Centre contact for the female end of a 50 ohm Type N device, 20,000 a year.

All positions run outward from the inner face of its insulator. The insulator has a 3.0 mm bore from +0.6 to +5.9, then a 7.0 mm recess to +6.5. A washer with a 3.0 mm bore fills +6.5 to +8.0. These two must trap the contact against push and pull, and it must not turn in the insulator. Beyond them the line is air in a 7.00 mm bore, and the conductor is 3.04 mm. The tip belongs at +15.47, within a few hundredths.

At the rear the contact has to house a plunger 2.14 mm in diameter and a 2.0 mm spring, which needs a seat at +6.8. The plunger slides and carries 0.2 A.

Mating pins are 1.651 mm, sometimes as thin as 1.60, and enter about 5 mm. Now and then somebody forces in one of 1.83 mm. Every pin must be gripped.

Gripping a 1.60 mm pin and opening for thicker ones needs spring fingers, so I use phosphor bronze, turned, drilled, slit and gold plated.

Two 0.4 mm saw cuts, 8 mm deep, leave four fingers. The bore is 1.7 mm, and only a lip at the tip narrows to 1.5 mm, so even the thinnest pin is held. Drilling from the rear leaves that lip standing, with no need to close the fingers afterwards. A countersink to 2.1 mm guides the pin in.

A 1.651 mm pin moves each finger 0.075 mm: 3 x 110,000 x 0.42 x 0.075/7.4² is about 190 MPa. A 1.83 mm pin gives about 420, which may leave a set. Beryllium copper would be the dearer cure.

A 3.7 mm collar, 0.6 mm long, fills the recess's depth and is trapped by the washer. On a plain shank, a squeeze of 0.04 mm in soft PTFE won't surely keep it from turning, so a straight knurl, 4.6 mm long and 3.2 mm over its 24 ridges, is rolled behind the collar. The ridges stand 0.08 mm proud and bear on 24 x 0.08 x 4.6 = 8.8 mm² of PTFE. At 5 MPa and a radius of 1.56 mm, that holds about 70 N mm. A 1.83 mm pin turned in the fingers, which press with about 5 N each, drags with only 4 x 5 x 0.3 x 0.92, or 5.5 N mm. The shank is turned to 3.07 mm for the knurl and rolled before the well is drilled, so that rolling can't close the well on the plunger. The rear well is 2.2 mm, a 0.06 mm sliding fit for the plunger, and its step at +6.8 seats the spring.

The model, in FreeCAD:

```python
"""Centre socket."""

import FreeCAD as App
import Part
from FreeCAD import Vector

LINE_D = 3.04
PORT_DEPTH = 9.15
SOCKET_AHEAD = 5.22
EDGE, SMALL_EDGE = 0.3, 0.1
SPAN = 18.0
FLANGE_D = 20.3
FEMALE_L = 18.4
SLOT_W = 0.4
BEAD_L = 6.5
KEEPER_T = 0.6
COLLAR_D = 3.7
COLLAR_L = 0.6
KNURL_D, KNURL_L, KNURL_TEETH = 3.2, 4.6, 24  # straight, rolled before the well is drilled
RIDGE = 0.2  # corner to corner of the square bars that make the ridges, sunk into the shank
WELL_D, WELL_MOUTH, WELL_END = 2.2, 2.4, 6.8  # takes spring and plunger
SOCKET_LIP, SOCKET_LIP_L = 1.5, 0.7
SOCKET_BORE, SOCKET_SLOT_L, SOCKET_MOUTH = 1.7, 8.0, 2.1  # the bore runs from the well to the lip
CARRIER_L = 16.0
FLOOR = (SPAN - CARRIER_L) / 2  # from the insulator's inner face out to the flange seat of the body that holds it
SHANK_START = KEEPER_T + SMALL_EDGE
SOCKET_L = FLOOR + FEMALE_L - PORT_DEPTH + SOCKET_AHEAD
SHANK = [(LINE_D - 2 * SMALL_EDGE, SHANK_START), (LINE_D, SHANK_START + EDGE), (LINE_D, BEAD_L - COLLAR_L), (COLLAR_D, BEAD_L - COLLAR_L)]
WELL = [(WELL_MOUTH, SHANK_START), (WELL_D, SHANK_START + (WELL_MOUTH - WELL_D) / 2), (WELL_D, WELL_END)]
COLLAR = [(COLLAR_D, BEAD_L), (LINE_D, BEAD_L)]
SOCKET_END = [(LINE_D, SOCKET_L - SMALL_EDGE), (LINE_D - 2 * SMALL_EDGE, SOCKET_L)]


def half_section(profile):
    """The area between a profile and the axis."""
    points = [(0, profile[0][1]), *[(d / 2, z) for d, z in profile], (0, profile[-1][1])]
    corners = [Vector(x, 0, z) for x, z in points]
    return Part.Face(Part.makePolygon([*corners, corners[0]]))


def cross_slots(z, depth):
    """Two saw cuts that leave four fingers at the end z."""
    slot = Part.makeBox(FLANGE_D, SLOT_W, depth, Vector(-FLANGE_D / 2, -SLOT_W / 2, z - depth))
    return slot.fuse(Part.makeBox(SLOT_W, FLANGE_D, depth, Vector(-SLOT_W / 2, -FLANGE_D / 2, z - depth)))


def knurl():
    """Ridges that bite into the insulator's bore and keep the contact from turning."""
    r, h = (KNURL_D - RIDGE) / 2, RIDGE / 2
    z = SHANK_START + EDGE + SMALL_EDGE
    corners = [Vector(r + h, 0, z), Vector(r, h, z), Vector(r - h, 0, z), Vector(r, -h, z)]
    bar = Part.Face(Part.makePolygon([*corners, corners[0]])).extrude(Vector(0, 0, KNURL_L))
    return [bar.rotated(Vector(0, 0, 0), Vector(0, 0, 1), (i + 0.5) * 360 / KNURL_TEETH) for i in range(KNURL_TEETH)]


well = half_section(WELL).revolve(Vector(0, 0, 0), Vector(0, 0, 1), 360)
bore = Part.makeCylinder(SOCKET_BORE / 2, SOCKET_L - SOCKET_LIP_L)
lip = Part.makeCylinder(SOCKET_LIP / 2, SOCKET_L)
mouth = Part.makeCone(0, SOCKET_MOUTH / 2, SOCKET_MOUTH / 2, Vector(0, 0, SOCKET_L - SOCKET_MOUTH / 2))

socket = half_section([*SHANK, *COLLAR, *SOCKET_END]).revolve(Vector(0, 0, 0), Vector(0, 0, 1), 360)
socket = socket.multiFuse(knurl())
for tool in (well, bore, lip, mouth, cross_slots(SOCKET_L, SOCKET_SLOT_L)):
    socket = socket.cut(tool)

result = socket.removeSplitter()
Part.show(result)
```
